Behind the glass chamber of a benchtop coater stands a painted steel wall. Near its top, a shelf holds four short pins that point down.

Heights are above the deck, sideways positions from the chamber's middle plane.

- Pins: M3 press-in studs, 8 mm long, 30 mm in front of the wall, at 15 and 36 mm to each side. Heads at 176 mm, tips at 168 mm.
- The shelf joins the wall's front face permanently, before painting.
- Two 3.4 mm holes in the wall stay open: 35 mm to the left, at 181 and 188 mm.
- So does a slot that starts 46.5 mm to the right and runs from 127 to 167 mm.
- The chamber's lid is lifted straight up, and its edge passes 52 mm in front of the wall.
- A hand may press on the front edge with 50 N.
- 100 machines a year, one shelf in each.

Four pins in a row in front of a wall need a flat strip and something to weld. One bend in 1.5 mm DC01 sheet gives both. The blank is laser cut, bent, spot-welded to the wall and then painted.

The strip stands out 36 mm, so the pins sit 6 mm behind its front edge and the lid still passes 16 mm away. It is 88 mm long: the outer holes keep 6.5 mm of sheet beside them, and the right end stops 2.5 mm short of the slot.

The 18 mm flange turns down. Turned up, it would cover both holes in the wall, which begin about 3 mm above the shelf.

The four holes are 3.0 mm, for self-clinching M3 studs. Such studs need about 5.6 mm from the hole's centre to the edge of the sheet, and here they have 6 mm. A strip that stood out 35 mm would leave them only 5 mm, and its front edge might bulge and grip them less. A hand on the front edge bends the strip with 50 N × 34.5 mm / (88 × 1.5² / 6) = 52 MPa, which this steel bears without staying bent.

The model, in OpenSCAD:

```openscad
// Pin shelf. The origin is the middle of its front edge, on the top face, 176 mm above the deck; y runs back to the wall.
// Of WALL and SHELF_Y only the difference counts: it is how far the strip stands out.

$fn = 96;

T = 1.5;
BEND = 1.5;
RAIL_LEG = 18;
WALL = 135;
SHELF_W = 88;
SHELF_Y = 99;
SHELF_PINS = [-36, -15, 15, 36];
PIN_BACK = 6;  // self-clinching M3 studs need about 5.6 to the edge

eps = 0.01;

function arc(centre, r, from, to, steps = $fn / 4) =
    [for (i = [0:steps])
        let (a = from + (to - from) * i / steps)
        centre + r * [cos(a), sin(a)]];

// A bent strip: a flat shelf from the origin, with a leg down at its far end.
module folded(depth, leg, length, bend = BEND) {
    centre = [depth - T - bend, -T - bend];
    rotate([90, 0, 90])
        linear_extrude(length, center = true)
            polygon(concat(
                [[0, 0], [0, -T]],
                arc(centre, bend, 90, 0),
                [[depth - T, -leg], [depth, -leg]],
                arc(centre, bend + T, 0, 90)
            ));
}

module shelf() {
    difference() {
        folded(WALL - SHELF_Y, RAIL_LEG, SHELF_W);
        for (x = SHELF_PINS)
            translate([x, PIN_BACK, -T - eps])
                cylinder(r = 1.5, h = T + 2 * eps);
    }
}

shelf();
```
